The front of a wall-hung solar inverter is closed by two covers that meet at y 290, and this part bridges the case's opening behind the joint so that both can seal on it. From the case's middle (x), underside (y) and back (z), it joins the rims of two side walls of 2 mm 5052 aluminium, which end at x ±195 with their faces at z 179.8; foam bands 10 mm wide press on it at y 277 to 287 and 293 to 303, at an assumed 0.03 N/mm² or 0.03 × 20 × 390 = 234 N in all. Rain reaches its face between the bands, a switch behind it comes forward to z 142, and 20,000 are needed a year.

A seal needs a flat face that stays flat under 234 N across a 390 mm gap. A plain 2 mm strip has a second moment of area of only 36 × 2³ / 12 = 24 mm⁴ and would bow away from the foam. Folded to a channel with legs 30 deep it has about 17,000 mm⁴. The middle then gives 5 × 0.6 × 390⁴ / (384 × 70,000 × 17,000) = 0.15 mm, little beside foam some millimetres thick.

The width comes from the two bands. They span 26 mm, and 1 mm to spare at each edge makes 28 mm of flat. The outer bend radii add 4 mm on each side, so the channel is 36 wide. Its legs end at z 149.8, nearly 8 mm in front of the switch.

It is 2 mm 5052, like the walls, so it welds to the rims with its face flush. It is blanked and folded, and painted with the case after welding, which also covers the wet strip between the bands.

The model, in build123d:

```python
"""Crossbar. Lies behind the covers' joint; both gaskets close on it.

The origin is the middle of the face that they close on, at x 0, y 290, z 179.8 in the case; the legs point to -z, toward the case's back.
"""

from build123d import *

CASE_W = 450
CASE_T = 2
SIDE_RIM = 30
OPENING_W = CASE_W - 2 * SIDE_RIM
CROSSBAR_W, CROSSBAR_LEG = 36, 30


def folded(line, t):
    """Section of a sheet t thick with square bends of inside radius t, from the corners of its middle line."""
    line = [Vector(p) for p in line]
    ways = [(b - a).normalized() for a, b in zip(line, line[1:])]
    lefts = [Vector(-w.Y, w.X) * t / 2 for w in ways]
    shifts = [lefts[0], *(a + b for a, b in zip(lefts, lefts[1:])), lefts[-1]]
    with BuildSketch() as section:
        Polygon(*[p - s for p, s in zip(line, shifts)], *[p + s for p, s in zip(line, shifts)][::-1], align=None)
        for corner, shift, a, b in zip(line[1:], shifts[1:], ways, ways[1:]):
            inward = shift * a.cross(b).Z
            fillet(section.vertices().sort_by_distance(corner + inward)[0], t)
            fillet(section.vertices().sort_by_distance(corner - inward)[0], 2 * t)
    return section.sketch


length = OPENING_W
width = CROSSBAR_W
leg = CROSSBAR_LEG

y, z = (width - CASE_T) / 2, -CASE_T / 2
with BuildPart() as channel:
    extrude(Plane.YZ * folded([(-y, -leg), (-y, z), (y, z), (y, -leg)], CASE_T), amount=length / 2, both=True)

result = channel.part
```
